A floor robot's driven wheel needs a tyre that can be changed from the front. It goes onto a steel motor cup; distances run back from the cup's outer face.

- Cup: 57.2 mm outside, 16.3 mm long, front corner rounded to 4.5 mm.
- Behind it, and turning with it, stands a flange of 59.4 mm diameter, its face at 16.3 mm.
- In front, a disc of 59.4 mm diameter is screwed flat onto the cup. It can clamp what lies under its rim; its face stands 2.2 mm proud.
- Load 30 N, as much again sideways, and 0.85 N m from the cup.
- At least 0.7 m/s at 210 rpm, and no more than 85 mm across.
- Climbs a 10 mm sill and rolls quietly on hard, wet floors.
- -25 to 45 °C; 50,000 a year.

Nitrile rubber grips, and stretches enough to go on by hand. Compression moulding with four radial segments forms the tread, and pins in the side plates form the pockets.

The diameter is 72.5 mm, for 0.80 m/s. The bore is 56 mm, 2 % under the cup, with 26 ribs at 55.2 mm that press harder. The torque asks 0.85 / 0.0286 = 30 N of grip there, which needs a test. In front, a lip follows the cup's corner and stands 0.2 mm proud, so the disc clamps it. Both sides have a 60.4 mm rebate for disc and flange.

For the sill, lugs stand 3 mm high in 13 groups of three, with a gap after each to catch the edge. There are two rows, shifted by half a group, so a lug always faces the other row's gap and the wheel rolls evenly. Pockets 7 mm deep under every lug soften it. Fine grooves, 0.3 mm wide, cross the crests.

The part in CadQuery (millimetres):

```python
"""Tyre."""

import math
import cadquery as cq

TYRE_R = 36.25
TYRE_WIDTH = 19
FACE_Z = 33
TYRE_Z = FACE_Z - TYRE_WIDTH
LUG_GROUPS = 13  # three lugs and a gap each
LUG_PITCH = 360 / (4 * LUG_GROUPS)
FLOOR_R = 33.2
LUG_SHOULDER_R = 34.7
LUG_CREST = 1.8
LUG_ROOT = 0.4
ROW_WIDTH = 9
CENTRE_RIB_R = 34.9
SIPES, SIPE_PITCH, SIPE_WIDTH, SIPE_DEPTH = 8, 1, 0.3, 0.4
MIDDLE_POCKET = [(-1.45, 32.6), (1.45, 32.6), (1.3, 34.65), (-1.3, 34.65)]
SIDE_POCKET = [(3.2, 32.55), (4.8, 32.35), (4.6, 34.35), (2.95, 34.55)]
POCKET_CORNER = 0.25
POCKET_DEPTH = 7
REBATE_R = 30.2
TYRE_LIP_R = 27.4
TYRE_SQUEEZE = 0.2  # by the face cover's rim
TYRE_TIGHT = 1.2  # 2 percent under the cup
GRIP_RIBS, GRIP_RIB_R, GRIP_RIB_WIDTH = 26, 27.6, 2
FILM_T = 0.2
COVER_T = 2
COVER_Z = FACE_Z - FILM_T - COVER_T
CUP_R, CUP_T, CUP_BEND = 28.6, 1.5, 3
CUP_MOUTH_Z = 14.5


def polar(r, degrees):
    return r * math.cos(math.radians(degrees)), r * math.sin(math.radians(degrees))


def lug_outline(first, count):
    """Neighbouring lugs as one outline; the first stands at that angle."""
    crest = math.degrees(LUG_CREST / 2 / TYRE_R)
    start, end = first - LUG_PITCH / 2, first + (count - 0.5) * LUG_PITCH
    points = [polar(REBATE_R, start), polar(LUG_SHOULDER_R, start)]
    for k in range(count):
        middle = first + k * LUG_PITCH
        points += [polar(TYRE_R, middle - crest), polar(TYRE_R, middle + crest), polar(LUG_SHOULDER_R, middle + LUG_PITCH / 2)]
    return points + [polar(REBATE_R, end)]


def lug_ring(groups, count, width):
    """Evenly spaced groups of that many lugs."""
    lugs = cq.Workplane("XY")
    for k in range(groups):
        lugs = lugs.polyline(lug_outline(90 - LUG_PITCH + k * 360 / groups, count)).close()
    return lugs.extrude(width)


def around(tool, count):
    """Copies of the tool, evenly spaced about the axle."""
    shape = tool.val()
    return cq.Workplane("XY").polarArray(0, 0, 360, count).eachpoint(lambda loc: shape.moved(loc))


def tread_row():
    return (
        cq.Workplane("XY")
        .circle(FLOOR_R)
        .extrude(ROW_WIDTH)
        .union(lug_ring(LUG_GROUPS, 3, ROW_WIDTH))
        .edges("|Z")
        .filter(lambda e: abs(math.hypot(e.Center().x, e.Center().y) - FLOOR_R) < 1e-4)
        .fillet(LUG_ROOT)
    )


def pocket_row():
    pockets = (
        cq.Workplane("XY")
        .polyline(MIDDLE_POCKET).close()
        .polyline(SIDE_POCKET).close()
        .polyline([(-x, y) for x, y in reversed(SIDE_POCKET)]).close()
        .extrude(POCKET_DEPTH)
        .edges("|Z")
        .fillet(POCKET_CORNER)
    )
    return around(pockets, LUG_GROUPS)


def make_tyre():
    """Origin: the middle of the rear side wall."""
    row, pockets, stagger = tread_row(), pocket_row(), 2 * LUG_PITCH
    bore_r, bend_r, bend_z = CUP_R - TYRE_TIGHT / 2, CUP_BEND + CUP_T, COVER_Z - TYRE_Z - CUP_BEND - CUP_T
    lip_z = bend_z + math.sqrt(bend_r**2 - (TYRE_LIP_R - bore_r + bend_r) ** 2)
    rear_seat, front_seat = CUP_MOUTH_Z - TYRE_Z, COVER_Z - TYRE_Z + TYRE_SQUEEZE

    # centre rib, and the lugs that run right across
    centre_width = TYRE_WIDTH - 2 * ROW_WIDTH
    centre = (
        cq.Workplane("XY")
        .circle(CENTRE_RIB_R)
        .extrude(centre_width)
        .union(lug_ring(2 * LUG_GROUPS, 1, centre_width))
        .intersect(cq.Workplane("XY").circle(TYRE_R - SIPE_DEPTH).extrude(centre_width))
    )
    tyre = (
        row.rotate((0, 0, 0), (0, 0, 1), stagger)
        .union(centre.translate((0, 0, ROW_WIDTH)))
        .union(row.translate((0, 0, TYRE_WIDTH - ROW_WIDTH)))
    )

    # bore, with a lip over the cup's corner and a rebate for each cover
    bore = (
        cq.Workplane("XZ")
        .polyline([(TYRE_LIP_R, lip_z), (TYRE_LIP_R, front_seat), (REBATE_R, front_seat), (REBATE_R, TYRE_WIDTH), (0, TYRE_WIDTH),
                   (0, 0), (REBATE_R, 0), (REBATE_R, rear_seat), (bore_r, rear_seat), (bore_r, bend_z)])
        .radiusArc((TYRE_LIP_R, lip_z), -bend_r)
        .close()
        .revolve(360, (0, 0, 0), (0, 1, 0))
    )
    tyre = tyre.cut(bore)

    # ribs that the cup stretches
    rib = (
        cq.Workplane("XZ", origin=(0, GRIP_RIB_WIDTH / 2, 0))
        .polyline([(GRIP_RIB_R, rear_seat + 2), (CUP_R + 0.2, rear_seat + 0.5), (CUP_R + 0.2, lip_z), (GRIP_RIB_R, lip_z)])
        .close()
        .extrude(GRIP_RIB_WIDTH)
    )
    tyre = tyre.union(around(rib, GRIP_RIBS))

    tyre = tyre.cut(pockets.rotate((0, 0, 0), (0, 0, 1), stagger))
    tyre = tyre.cut(pockets.translate((0, 0, TYRE_WIDTH - POCKET_DEPTH)))

    # sipes
    sipes = (
        cq.Workplane("XZ")
        .pushPoints([(TYRE_R, z) for k in range(1, SIPES + 1) for z in (k * SIPE_PITCH, TYRE_WIDTH - k * SIPE_PITCH)])
        .rect(2 * SIPE_DEPTH, SIPE_WIDTH)
        .revolve(360, (0, 0, 0), (0, 1, 0))
    )
    return tyre.cut(sipes)


result = make_tyre()
```
